An optical code disc has to turn with a lift screw, true to its axis and at a fixed angle. One turn moves the load 18 mm. Distances run from a shoulder on the shaft, 7.8 mm across, toward the shaft's end.
- Shaft end: 5.98 mm across, 8.5 mm long. A flat 2.5 mm from the axis covers the last 6 mm.
- Disc: 26 mm across, 0.5 mm thick, bore 9 mm with a flat 4 mm from its centre. Its reading face looks at the shoulder, at exactly 1.0 mm.
- The disc's flat must point the same way as the shaft's.
- A sensor reads the disc at radius 9.5 to 12.5 mm; keep that band of its face clear.
- A cover closes the space at 9.5 mm.
- 1,000 rpm, no other load; 200 a year.

Running true comes first: a disc 0.01 mm off centre, read at radius 11 mm, shifts the reading by 0.01 / 11 × 18 / 2π = 2.6 µm of lift. Pilot, disc seat and 6 mm bore are therefore turned in one chucking. With next to no load, aluminium 6061-T6 serves.

The pilot is 8.98 mm across and 1.5 mm long. Its end stops on the shoulder and the 0.5 mm disc sits at its root, so the reading face stands at 1.0 mm without any setting. The 18 mm flange backs the disc from behind, is glued to it so that it can't slide off the pilot, and leaves the sensor's side free.

A flat on the pilot, 3.99 mm from the axis, locates the disc. The M3 set screw's hole points the same way and meets the shaft's flat 5.5 mm from the shoulder, so tightening it sets the angle. The 14 mm body gives the screw its thread. Overall length is 8.5 mm, 1 mm short of the cover.

CAD program (OpenSCAD, mm):

```openscad
/*
Encoder hub.

z = 0 is the disc's seat on the flange; the shaft's shoulder is at z = -1.5, and z runs toward the shaft's end.
*/

$fn = 96;

BREAK = 0.3;  // edge chamfer
FIT = 0.02;  // play of a locating fit, off the shaft
DISC_BORE = 9;
DISC_FLAT = 4;
WHEEL_PILOT_L = 1.5;
WHEEL_FLANGE_D = 18;
WHEEL_FLANGE_T = 1;
WHEEL_D = 14;
WHEEL_L = 7;
WHEEL_SCREW_Z = 4;
STUB_D = 6;
eps = 0.01;

module half_section() {
    pilot_r = (DISC_BORE - FIT) / 2;
    flange_r = WHEEL_FLANGE_D / 2;
    wheel_r = WHEEL_D / 2;
    stub_r = STUB_D / 2;

    polygon([
        // outside
        [pilot_r - BREAK, -WHEEL_PILOT_L],
        [pilot_r, -WHEEL_PILOT_L + BREAK],
        [pilot_r, 0],
        [flange_r, 0],
        [flange_r, WHEEL_FLANGE_T],
        [wheel_r, WHEEL_FLANGE_T],
        [wheel_r, WHEEL_L - BREAK],
        [wheel_r - BREAK, WHEEL_L],
        // inside
        [stub_r + BREAK, WHEEL_L],
        [stub_r, WHEEL_L - BREAK],
        [stub_r, -WHEEL_PILOT_L + BREAK],
        [stub_r + BREAK, -WHEEL_PILOT_L]
    ]);
}

module hub() {
    difference() {
        rotate_extrude() half_section();

        // M3 through
        translate([0, 0, WHEEL_SCREW_Z])
            rotate([0, 90, 0])
                cylinder(d = 3, h = WHEEL_D / 2 + eps);

        // flat on the pilot
        translate([DISC_FLAT - FIT / 2, -DISC_BORE / 2, -WHEEL_PILOT_L - eps])
            cube([DISC_BORE, DISC_BORE, WHEEL_PILOT_L + eps]);
    }
}

hub();
```
